Beside a mill's spindle, a cold-air tube is gripped by its 10 mm neck against a fixed holder, and this piece is the removable front half of the grip. Taking the tube's axis as datum, the holder's face lies 0.5 mm behind it, with M4 threads 13 mm to each side; the neck is plain from 17.5 mm below those screws to 73.5 mm above, and the spindle's body begins 62 mm to the right. The tube and its hose weigh 0.25 kg, and aiming the nozzle can tilt the neck with about 2 N·m; 60 a year.

The grip has to hold a thin tube against tilting without crushing it. A milled aluminium block with a half-round groove spreads the pressure over the neck.

The groove has the tube's own 10 mm diameter, and the cap's face stops 0.5 mm before the axis. With the holder's 0.5 mm that leaves a 1 mm gap, so the screws always close on the tube and never on the faces.

The cap is 21 mm tall, which fits the plain neck. The 2 N·m then becomes a pair of forces of about 100 N, easy for two M4 screws. It is 46 wide and 9.5 thick, with 5 mm left behind the groove. Two 4.5 mm holes, 26 apart, leave almost 6 mm of metal to the groove. The outline and groove are milled together, and the holes drilled in a jig.

The part in CadQuery (millimetres):

```python
"""Cooler cap, placed as in the mill's head: the tube's axis is upright at x = -95, y = 402, the screws are at z = 440.5, and the front faces -y."""

import cadquery as cq

CLEARANCE = {3: 3.4, 4: 4.5, 5: 5.5, 6: 6.6}
NOZZLE_Y = 402
VORTEX_X = -95
VORTEX_D = 10
HOLDER_X, HOLDER_Z, HOLDER_CAP, HOLDER_BOLTS = (-118, -43), (430, 451), 10, (-108, -82)

HOLDER_HEIGHT = HOLDER_Z[1] - HOLDER_Z[0]
HOLDER_HOLES = [(x, sum(HOLDER_Z) / 2) for x in HOLDER_BOLTS]

tube = (
    cq.Workplane("XY", origin=(VORTEX_X, NOZZLE_Y, HOLDER_Z[0]))
    .circle(VORTEX_D / 2)
    .extrude(HOLDER_HEIGHT)
)

screws = (
    cq.Workplane("XZ", origin=(0, NOZZLE_Y, 0))
    .pushPoints(HOLDER_HOLES)
    .circle(CLEARANCE[4] / 2)
    .extrude(HOLDER_CAP)
)

cap = (
    cq.Workplane("XY", origin=(VORTEX_X, NOZZLE_Y - HOLDER_CAP, HOLDER_Z[0]))
    .box(2 * (VORTEX_X - HOLDER_X[0]), HOLDER_CAP - 0.5, HOLDER_HEIGHT, centered=(True, False, False))
    .cut(tube)
    .cut(screws)
)

result = cap
```
